A row of hydraulic pumps, 62 kg in all, hangs off the flywheel end of a rubber-mounted engine. Its far end needs support from the hull, and that support is your part.

Take z = 0 at the underside of the last piston pump and x = 0 on the pump axis. The hull's side plates have their inner faces at x = ±180. The pump rests on two rubber buffers, 40 mm across and 40 mm high, at x = ±86. Their tops must be at z = +30, and each has an M10 stud 12 mm long pointing down. Pump and engine move up to 7 mm on their rubber, in any direction. Hoses cross below z = -30. Allow three times the weight of the whole row for bumps. The hull is hosed out often. We build 60 machines a year.

The job is a short bridge between two hull walls with two tapped seats. A flat bar shape, 360 × 50 × 12 mm, cut from S355 plate and welded in at both ends does it without brackets.

The buffers set the height: 40 mm of rubber under a seat at +30 puts the top face at -10. The pump body then hangs 10 mm clear and keeps 3 mm after moving 7 mm. The underside at -22 stays 8 mm above the hoses.

Three times 62 kg is 1.8 kN, or 0.9 kN on each buffer, 94 mm from the wall. Taken as simply supported, that is 86 N m. At a stud's hole the section modulus is (50 - 10) × 12²/6 = 960 mm³, so the stress is about 89 MPa. The width of 50 mm leaves 5 mm of plate beyond each side of a buffer. The 12 mm thickness also gives the M10 studs their full thread length, so nothing has to be held from below.

The model, in CadQuery:

```python
"""Pump bearer.

Drawn in the hull's frame: z is up from the ground, so the underside of the pump, the brief's z = 0, is at z = 570 here.
x = 0 is the pump axis; y runs rearward, and the buffers stand at y = -210.
"""

import cadquery as cq

BOTH = (1, -1)
HULL_HALF, HULL_T = 190, 10
HULL_IN = HULL_HALF - HULL_T
CRANK_Z, FLYWHEEL_Y, BELL_T, PUMP_LENGTH, PUMP_HALF = 650, 230, 15, 170, 80
PUMP_Y = [FLYWHEEL_Y - BELL_T - k * PUMP_LENGTH for k in range(4)]
PUMP_FEET = [(s * 86, -85) for s in BOTH]
BEARER_Z = CRANK_Z - PUMP_HALF - 10  # the pumps hang clear of the bearer, on their buffers

result = (
    cq.Workplane("XY", origin=(0, PUMP_Y[2], BEARER_Z))
    .moveTo(0, PUMP_FEET[0][1])
    .rect(2 * HULL_IN, 50)
    .pushPoints(PUMP_FEET)
    .circle(10 / 2)
    .extrude(-12)
)
```
